- A sleeve on a wheel shaft that gives a lip seal its running surface and sets the place of the bearing behind it.
- The shaft's journal is 40.015 mm in diameter. It begins at a step whose flat face is 44 mm across; take that face as datum.
- The bearing's inner ring must sit 16.5 mm from the step.
- The seal is made for a 50 mm track and covers 4.5 to 12.5 mm.
- The wheel's hub ends 0.5 mm behind the step and must not be touched.
- Side thrust through the bearing: 1.3 kN. Speed: 30 rpm, in gritty dust.
- Grease must not creep out beneath the sleeve, and it must turn with the shaft.
- 160 a year.

The seal and the bearing fix 50 mm outside and 16.5 mm long. What remains is how the sleeve holds on and how it survives grit under the lip.

I bore it to 39.98 mm, 0.035 mm tighter than the journal. That grip turns it with the shaft and closes the leak path without glue or an O-ring. Warmed to 150 °C, the bore grows by about 0.06 mm, so it slides up to the step without force.

C45 turned from bar is hardened to at least 55 HRC, which a lip seal's track needs where dirt reaches it, then bore and track are ground. A soft track would soon be grooved by grit.

Chamfers of 0.6 mm at the step and in the bore clear the journal's corner, but one of that size is too small to lead the lip on. It leaves the end 48.8 mm across, where a 50 mm seal needs about 46.5 mm, so the lip can catch and fold. The bearing end therefore has a taper down to 46.5 mm over the last 4 mm, which ends where the seal begins. The seal comes on from the bearing's side, so the sleeve must be fitted with its taper that way. About 190 mm² of contact is left at the step, and about 180 mm² at the bearing, whose ring may be rounded out to 44 mm across, so 1.3 kN of thrust presses with only 7 MPa at either end.

CAD program (CadQuery, mm):

```python
"""Wheel spacer. The outer seal's track, hardened and ground. It is warmed to 150 C and pressed up to the shaft's shoulder, so that it turns with the shaft and nothing passes under it."""

import cadquery as cq

WHEEL_W = 90
BEARING_BORE = 40
BEARING_AT = 62
COLLAR_D = 50
RING_PRESS = 0.015
SPACER_PRESS = 0.035
JOURNAL_R = (BEARING_BORE + RING_PRESS) / 2
SEAT_STOP = WHEEL_W / 2 + 0.5
SPACER_L, SPACER_BORE, SPACER_CHAMFER = BEARING_AT - SEAT_STOP, 2 * JOURNAL_R - SPACER_PRESS, 0.6
SPACER_TAPER_D, SPACER_TAPER_L = 46.5, 4  # leads the seal's lip on from the bearing end

result = (
    cq.Workplane("XZ")
    .polyline([
        (SPACER_BORE / 2 + SPACER_CHAMFER, 0),
        (COLLAR_D / 2 - SPACER_CHAMFER, 0),
        (COLLAR_D / 2, SPACER_CHAMFER),
        (COLLAR_D / 2, SPACER_L - SPACER_TAPER_L),  # the taper takes the place of the outer chamfer at the bearing end
        (SPACER_TAPER_D / 2, SPACER_L),
        (SPACER_BORE / 2 + SPACER_CHAMFER, SPACER_L),
        (SPACER_BORE / 2, SPACER_L - SPACER_CHAMFER),
        (SPACER_BORE / 2, SPACER_CHAMFER),
    ])
    .close()
    .revolve(360, (0, 0), (0, 1))
)
```
